Please design the fixed foot of a floor-standing robot arm. Datum: centre of the underside, x forward, z up.

- Bed plate below: six M20 threads on Ø460, the first 30° from x; two Ø16 dowels on Ø480 at 60° and 240°. An M12 earth bolt stands in the plate at x = 272, y = 35, and must stay in reach.
- Turning reducer above: seats at z = 426, pilot Ø316, 24 M12 screws on Ø344, the first 7.5° from x; its Ø304 case hangs down to z = 344.
- Cable drum: sheet of 546 mm bore from z = 62 up, held by M6 screws at z = 74, at ±25°, ±80° and ±135°.
- Console behind: its floor lies at z = 92, with M8 screws at x = −245 and −220, y = ±60.
- A 12 mm oil hose leaves to the rear at z = 205. Four earth leads end here on M6 screws.

Worst loads are 10 kNm of tilt and 11 kNm of twist. The cable loops need the space between foot and drum. Dusty workshop; 1,500 a year.

Tilt and twist both suit a round tube, and a tube leaves the ring outside it free for the cable loops. I cast it in ductile iron round one core, with a wall of about 13 mm. At a mean radius of 183 mm, 10 kNm gives 10,000,000 / (π × 183² × 13) = 7 MPa, so the wall is there for stiffness and sound casting.

The top closes in to a thick ring that takes the Ø316 pilot and the M12 threads. The foot spreads to Ø590 and is 30 mm thick, spot-faced to 28 mm under the screw heads. Tilt asks 4 × 10 / (6 × 0.46) = 14.5 kN of the most loaded M20.

An upright rim on the foot, up to z = 92, carries the drum's screws, and two ribs inside it at the rear hold the console. Only the underside and the reducer seat need large cuts; both have 4 mm of stock. Three pairs of 8 mm holes in the foot take the screws of the machining fixture. The foot has a notch at the front, which leaves the earth bolt's head free for a spanner.

CAD program (CadQuery, mm):

```python
"""Base."""

import math
import cadquery as cq


def circle(d, count, first=0.0):
    return tuple((d / 2 * math.cos(a), d / 2 * math.sin(a)) for a in (math.radians(first + 360 * k / count) for k in range(count)))


def grid(xs, ys):
    return tuple((x, y) for x in xs for y in ys)


LEAD_IN = 0.5
STOCK = 4  # on the machined faces of the large castings
DRAFT = 1.5
DRAIN_D = 8  # holes that take the fixture screws, and drain the castings
PITCH = {6: 1, 8: 1.25, 12: 1.75}  # ISO 261
CLEARANCE = {20: 24}  # ISO 273
FLANGE_D, PILOT_D = 370, 316
CASE_BOLTS = (12, 45, 23, circle(344, 24, 232.5))  # thread, length, clamped thickness, places
FOOT_R, FOOT_TOP, RIM_TOP, DRUM_R = 295, 30, 92, 273
BASE_TOP = 476 - 50
BASE_SKIN = [(0, -STOCK), (288, -STOCK), (289, 4), (FOOT_R, 4), (294, 26, 10), (DRUM_R, 60, 6), (272.3, RIM_TOP, 3), (260, RIM_TOP, 3),
             (258, FOOT_TOP, 5), (201, FOOT_TOP, 8), (187, BASE_TOP + STOCK), (0, BASE_TOP + STOCK)]
BASE_ROOM = [(0, -40), (206, -40), (208, 4, 3), (189, 6, 6), (176, 365, 12), (154, 387, 8), (154, 440), (152, 470), (0, 470)]
NOTCH_X, NOTCH_HALF = 245, 58
CONSOLE_RIB = (-263, -182, 13)  # from x, to x, half width
BASE_BOLT_D, BASE_BOLT_GRIP, BASE_BOLT_SPOTS = 20, 28, circle(460, 6, 30)
BASE_SPOT_D, GATE_FLAT_X = 37, -292
BASE_DRAINS = circle(470, 3, 15) + circle(470, 3, -15)
OIL_HOSE_HOLE_D = 16
OIL_HOSE_HOLE = (-196, 0, 205)
DOWELS, DOWEL = circle(480, 2, 60), (16, 32)
DRUM_BOLT_D, DRUM_BOLT_THROUGH = 6, 14
DRUM_BOLT_ANGLES, DRUM_BOLT_Z = (-135, -80, -25, 25, 80, 135), 74
CONSOLE_T = 5
CONSOLE_BOLTS = (8, 16, CONSOLE_T, grid((-245, -220), (-60, 60)))
EARTH_LUG, TOOTH_WASHER = (11, 7, 22, 1), (6.4, 11, 0.7)  # the lug's eye, barrel, length and thickness; DIN 6798, its teeth left out
BASE_EARTHS = tuple((r * math.cos(math.radians(angle)), r * math.sin(math.radians(angle)))
                    for angle, r in grid((233, 248), (220, 243)))  # one stud for each lead
EARTH_SCREWS = (6, 12, EARTH_LUG[3] + TOOTH_WASHER[2], BASE_EARTHS)
CASE_PILOT = 16


def outline(points, plane):
    """A flat outline of (x, y) corners; a third number rounds that corner."""
    corners = [plane.toWorldCoords((p[0], p[1], 0)) for p in points]
    face = cq.Face.makeFromWires(cq.Wire.makePolygon(corners, close=True))
    for point, corner in zip(points, corners):
        if len(point) > 2:
            vertex = min(face.Vertices(), key=lambda v: (v.Center() - corner).Length)
            face = face.fillet2D(point[2], [vertex])
    return face.outerWire()


def turn(points):
    """Revolves a half section of (radius, height) corners about the z axis."""
    return cq.Workplane("XZ").add(outline(points, cq.Plane.XZ())).toPending().revolve(360, (0, 0, 0), (0, 1, 0))


def oblong(x0, x1, y0, y1, radius):
    return [(x, y, radius) for x, y in ((x0, y0), (x1, y0), (x1, y1), (x0, y1))]


def repeat(points, spots, z=0):
    """The same turned shape at each spot of a level."""
    shape = turn(points).val()
    return cq.Compound.makeCompound([shape.moved(cq.Location(cq.Vector(x, y, z))) for x, y in spots])


def drill(d, depth, spots):
    """Plain holes up from the foot's underside."""
    return cq.Workplane("XY").pushPoints(spots).circle(d / 2).extrude(depth)


def tap(bolts, z):
    """The blind tapped holes of a set of screws, down from the joint face."""
    d, length, grip, spots = bolts
    core = (d - PITCH[d]) / 2
    thread_depth = length - grip + 2 * PITCH[d]
    drill_depth = thread_depth + 2 * PITCH[d]
    tip = drill_depth + core * math.tan(math.radians(20))
    return repeat([(0, 0), (d / 2, 0), (d / 2, -thread_depth), (core, -thread_depth), (core, -drill_depth), (0, -tip)], spots, z)


# casting
base = turn(BASE_SKIN)
x0, x1, half = CONSOLE_RIB
for y in (-60, 60):
    rib = [outline(oblong(x0 + e, x1 - e, y - half + e, y + half - e, 10), cq.Plane.XY((0, 0, z)))
           for z, e in ((20, 0), (RIM_TOP, (RIM_TOP - 20) * math.tan(math.radians(DRAFT))))]
    base = base.union(cq.Workplane(obj=cq.Solid.makeLoft(rib, True)))
notch = [outline(oblong(NOTCH_X - e, FOOT_R + 20, -NOTCH_HALF - e, NOTCH_HALF + e, 8), cq.Plane.XY((0, 0, z)))
         for z, e in ((-10, 0.5), (4, 0), (100, 3))]
base = base.cut(cq.Workplane(obj=cq.Solid.makeLoft(notch, True)))
base = base.cut(turn(BASE_ROOM))

# foot
base = base.cut(cq.Workplane("XY", origin=(0, 0, -STOCK)).circle(FOOT_R).extrude(STOCK))
base = base.cut(cq.Workplane("XY").box(GATE_FLAT_X + FOOT_R + 5, 200, RIM_TOP, centered=(False, True, False)).translate((-FOOT_R - 5, 0, 0)))
base = base.cut(drill(DRAIN_D, FOOT_TOP, BASE_DRAINS))

# face, H7 pilot bore and ring of threads for the reducer's case
base = base.cut(cq.Workplane("XY", origin=(0, 0, BASE_TOP)).circle((FLANGE_D + 10) / 2).extrude(2 * STOCK))
pilot_r, pilot_depth = PILOT_D / 2, CASE_PILOT + 2
base = base.cut(repeat([(0, 0), (pilot_r + LEAD_IN, 0), (pilot_r, -LEAD_IN), (pilot_r, -pilot_depth), (0, -pilot_depth)], [(0, 0)], BASE_TOP))
base = base.cut(tap(CASE_BOLTS, BASE_TOP))

# clearance holes with their counterbores, and dowel holes
r, top = CLEARANCE[BASE_BOLT_D] / 2, BASE_BOLT_GRIP
base = base.cut(repeat([(0, 0), (r, 0), (r, top), (BASE_SPOT_D / 2, top), (BASE_SPOT_D / 2, top + 4), (0, top + 4)], BASE_BOLT_SPOTS))
base = base.cut(drill(DOWEL[0], DOWEL[1] / 2 + 2, DOWELS))

# console, oil hose, earth studs and drum
base = base.cut(tap(CONSOLE_BOLTS, RIM_TOP))
base = base.cut(cq.Workplane("YZ", origin=OIL_HOSE_HOLE).circle(OIL_HOSE_HOLE_D / 2).extrude(20))
base = base.cut(tap(EARTH_SCREWS, FOOT_TOP))
drum_hole = (
    cq.Workplane("YZ", origin=(DRUM_R - DRUM_BOLT_THROUGH, 0, DRUM_BOLT_Z))
    .circle(DRUM_BOLT_D / 2)
    .extrude(DRUM_BOLT_THROUGH)
)
for angle in DRUM_BOLT_ANGLES:
    base = base.cut(drum_hole.rotate((0, 0, 0), (0, 0, 1), angle))

result = base
```
